This is the rotating outer part of a drone motor that turns a propeller directly at up to 3,500 rpm, with 690 N of thrust and 45 N m at the peak, outdoors; 480 are needed a year. Heights count from the motor's mounting face. A magnet ring, 180 mm outside and 168 inside, sits concentric from 22 to 60; a 20 mm shaft, 20.05 where this part is pressed onto it, has a collar of 26 that ends at 80, and the propeller's flat hub, 68 across, lies at 107 with six M5 screws on a 50 circle that reach 11 mm below it. The fixed windings rise to 66 at a radius of 79 and need cooling air.

The air gap depends on how true the magnet seat runs to the shaft, so both are turned in one chucking, from 6061. The rim is 186 across, which leaves about 3 mm outside the ring. At 34 m/s its own hoop stress is only some 3 MPa. A shoulder at 60 stops the ring.

The hub is 66 across and 27 high, from the shaft's collar to the propeller. That gives the press fit length, and room for M5 threads 14 deep.

Between hub and rim the bell is a shallow cone. It clears the windings by about 2 mm at their outer edge. Six windows are milled in it for air, leaving spokes 15 wide and about 6 to 7 thick. At peak torque each spoke takes 89 N at the ring, which bends its root with 3.8 N m, or 14 MPa.

The part in build123d (millimetres):

```python
"""Motor bell."""

import math
from build123d import *

BOND = 0.1  # play of a bonded seat
SPOKES = 6
BEARING_ID = 20
RING_D = 180
RING_H = 38
RING_Z = 22
BELL_D, BELL_Z, BELL_NECK_D, BELL_H, BELL_HUB_Z, BELL_STEP_D = 186, 20, 66, 107, 80, 174
BELL_CROWN = [(93, 66), (89, 71), (38, 86), (33, 90)]
BELL_WINDOW, BELL_SPOKE, BELL_WINDOW_R = (41, 84), 15, 6.5
HUB_PCD = 50
HUB_SCREWS = 6
HUB_TAP = 14
PITCH = {3: 0.5, 4: 0.7, 5: 0.8, 6: 1, 8: 1.25, 10: 1.5, 12: 1.75}
CORE = {3: 2.5, 4: 3.3, 5: 4.2, 6: 5, 8: 6.8, 10: 8.5, 12: 10.2}
EDGE = 0.5
DOWN = (Align.CENTER, Align.CENTER, Align.MAX)
CUT = Mode.SUBTRACT


def rounded(corners, radius=0):
    """A flat outline through corners (x, y) or (x, y, corner radius)."""
    points, runs = [Vector(*c[:2]) for c in corners], []
    for i, corner in enumerate(corners):
        r = corner[2] if len(corner) > 2 else radius
        a, b = (points[i - 1] - points[i]).normalized(), (points[(i + 1) % len(points)] - points[i]).normalized()
        half = math.acos(a.dot(b)) / 2
        leg, rise = r / math.tan(half), r / math.sin(half) - r
        runs.append((points[i] + a * leg, points[i] + (a + b).normalized() * rise if r else None, points[i] + b * leg))
    return from_arcs(runs)


def from_arcs(runs):
    with BuildSketch() as flat:
        with BuildLine():
            for (start, mid, end), following in zip(runs, runs[1:] + runs[:1]):
                if mid is not None:
                    ThreePointArc(start, mid, end)
                Line(end, following[0])
        make_face()
    face = flat.face()
    return face if face.normal_at().Z > 0 else -face


def section(points):
    """Half the section of a round piece, as (radius, height), to be revolved about Z."""
    return Plane.XZ * rounded(points)


def spoked_windows(radii, spoke, corner):
    with BuildSketch() as flat:
        Circle(radii[1])
        Circle(radii[0], mode=CUT)
        with PolarLocations(radii[1] / 2, SPOKES, start_angle=180 / SPOKES):
            Rectangle(radii[1] + 2, spoke, mode=CUT)
        fillet(flat.vertices(), corner)
    return flat.sketch


def drill_depth(d, depth):
    return depth + 3 * PITCH[d]


def tapped_hole(d, depth):
    """A blind thread, going down from each current location."""
    Cylinder(d / 2, depth, align=DOWN, mode=CUT)
    Cylinder(CORE[d] / 2, drill_depth(d, depth), align=DOWN, mode=CUT)


r, seat, neck, bore, ring_top = BELL_D / 2, (RING_D + BOND) / 2, BELL_NECK_D / 2, BEARING_ID / 2, RING_Z + RING_H
with BuildPart() as bell:
    revolve(section([(seat, BELL_Z + EDGE), (seat + EDGE, BELL_Z), (r - EDGE, BELL_Z), (r, BELL_Z + EDGE), *BELL_CROWN, (neck, BELL_H - EDGE), (neck - EDGE, BELL_H),
                     (bore, BELL_H), (bore, BELL_HUB_Z), (neck, BELL_HUB_Z), (BELL_STEP_D / 2, BELL_CROWN[0][1]), (BELL_STEP_D / 2, ring_top), (seat, ring_top)]), Axis.Z)
    extrude(spoked_windows(BELL_WINDOW, BELL_SPOKE, BELL_WINDOW_R), BELL_H, mode=CUT)
    with Locations((0, 0, BELL_H)):
        with PolarLocations(HUB_PCD / 2, HUB_SCREWS):
            tapped_hole(5, HUB_TAP)

result = bell.part
```
